This is the rotating centre of a combat robot's front wheel, driven by a toothed belt. Heights are in mm outward, from a plane 4 inside the frame's outer face.

- Two ball bearings, 6 × 10 × 3, at 5.5–8.5 and 13.5–16.5. A 5 mm spacer, 7.5 across, parts their inner rings, and a screw clamps these.
- An S3M belt, 3 mm pitch, 4 wide, middle at 8.35, from a flanged 24-tooth pulley at equal speed. The wheel must slide into the looped belt from outside.
- A rubber tyre of 32.26 bore, from 11.5 to 21.5, glued to the rim. Its side walls are 2 thick, with a hollow between them.
- A cap, 26.3 across and 1.2 thick, flush at 21.5. Its four sprung arms stand at radius 7.5, with barbs reaching in to 6.95 at about 13.3.

Hits bring 100 N upward at the tyre's middle. Make eight a year.

Rim, pulley and bearing housing are one PA12 piece, printed from powder: no joint has to pass the torque, and eight a year justify no mould. The bearing seats are milled afterwards, 0.04 mm under the bearings' 10 mm.

The shoulder between the seats is 4.7 mm long, and the spacer 5 mm. The clamping screw therefore presses on the spacer and doesn't load the balls sideways.

The pulley has 24 teeth on a radius of 11.08 mm. It has no inner flange but a 0.5 mm lead-in, since the wheel must slide into its belt. The motor's pulley guides the belt inward, and the rim's end stops it outward.

The rim is 32.2 mm across with a 1.2 mm wall. Two ridges, 0.8 mm high, sit behind the tyre's side walls and hold them sideways. Round the outer bearing a bead of 7.4 mm radius gives the cap's barbs 0.45 mm to catch on, and a ledge seats the cap flush.

CAD program (build123d, mm):

```python
"""Front hub."""

from build123d import *

TEETH = 24
PLAY = 0.15  # a side, between printed pieces
GRIP = 0.04  # by which a seat in plastic is smaller than what is pressed in
PULLEY_R, GROOVE_R = 11.08, 1  # S3M
FLANGE_T = 0.8
TRACK_W = 4.5
LEAD_IN = 0.5
REAR_TRACK = FLANGE_T
FRONT_TRACK = REAR_TRACK + TRACK_W + FLANGE_T
RIM_Z = FRONT_TRACK + TRACK_W
WEB_T = 1.2
RIM_R = 16.1
CAP_R = 13.3
TYRE_W = 10
TYRE_WALL = 2
FACE_Z = 21.5
TYRE_Z = FACE_Z - TYRE_W / 2
RIM_WALL, RIDGE, HUB_R, CAP_SEAT = 1.2, 0.8, 8.7, 0.9
NECK_R, BEAD_R, BEAD_Z = 6.6, 7.4, 13.7
WHEEL_BEARING = (6, 10, 3)
BEARING_Z = (5.5, 13.5)
HUB_END = BEARING_Z[1] + WHEEL_BEARING[2]
SEAT_FLOAT = 0.3  # the hub's shoulder is shorter than the spacer, so that the screw doesn't load the balls


def outline(points, plane=Plane.XZ):
    with BuildSketch(plane) as sketch:
        with BuildLine():
            Polyline(*points, close=True)
        make_face()
    return sketch.sketch


def turned(points, mode=Mode.ADD):
    """A body of revolution about Z through points (r, z)."""
    revolve(outline(points), Axis.Z, mode=mode)


def belt_teeth(z, wide=TRACK_W):
    """The grooves of one S3M track."""
    with BuildSketch(Plane.XY.offset(z)) as grooves:
        with PolarLocations(PULLEY_R - 0.2, TEETH):
            Circle(GROOVE_R)
    extrude(grooves.sketch, amount=wide, mode=Mode.SUBTRACT)


def hub(track, pulley):
    """A rim with its bearing seats, on the given outline of its pulley. With a lead-in in place of an inner flange, it slides into its belt."""
    seat, shoulder, mouth = (WHEEL_BEARING[1] - GRIP) / 2, WHEEL_BEARING[1] / 2 - 0.55, FRONT_TRACK - FLANGE_T
    inner, outer = BEARING_Z[0] + WHEEL_BEARING[2], BEARING_Z[1] - SEAT_FLOAT
    inside, web, ledge = RIM_R - RIM_WALL, RIM_Z + WEB_T, FACE_Z - WEB_T
    bead = TYRE_W / 2 - TYRE_WALL - PLAY
    with BuildPart() as part:
        turned([(seat + 0.3, mouth), *pulley, (RIM_R, RIM_Z), (RIM_R, FACE_Z), (CAP_R, FACE_Z), (CAP_R, ledge), (CAP_R - CAP_SEAT, ledge),
                (CAP_R - CAP_SEAT, ledge - CAP_SEAT), (inside, ledge - CAP_SEAT), (inside, web),
                (NECK_R, web), (NECK_R, BEAD_Z - 0.5), (BEAD_R, BEAD_Z), (BEAD_R, HUB_END),  # the bead that the cap snaps over
                (seat + 0.3, HUB_END), (seat, HUB_END - 0.3), (seat, outer), (shoulder, outer), (shoulder, inner), (seat, inner), (seat, mouth + 0.3)])
        for k in (-1, 1):  # ridges behind the tyre's beads
            turned([(RIM_R, TYRE_Z + k * bead), (RIM_R + RIDGE, TYRE_Z + k * bead), (RIM_R + RIDGE, TYRE_Z + k * (bead - RIDGE)), (RIM_R, TYRE_Z + k * (bead - RIDGE))])
        belt_teeth(track - FLANGE_T, FLANGE_T + TRACK_W)
    return part.part


low = FRONT_TRACK - FLANGE_T

result = hub(FRONT_TRACK, [(NECK_R, low), (NECK_R, RIM_Z - WEB_T), (HUB_R, RIM_Z - WEB_T), (HUB_R, low), (PULLEY_R - LEAD_IN, low), (PULLEY_R, FRONT_TRACK), (PULLEY_R, RIM_Z)])
```
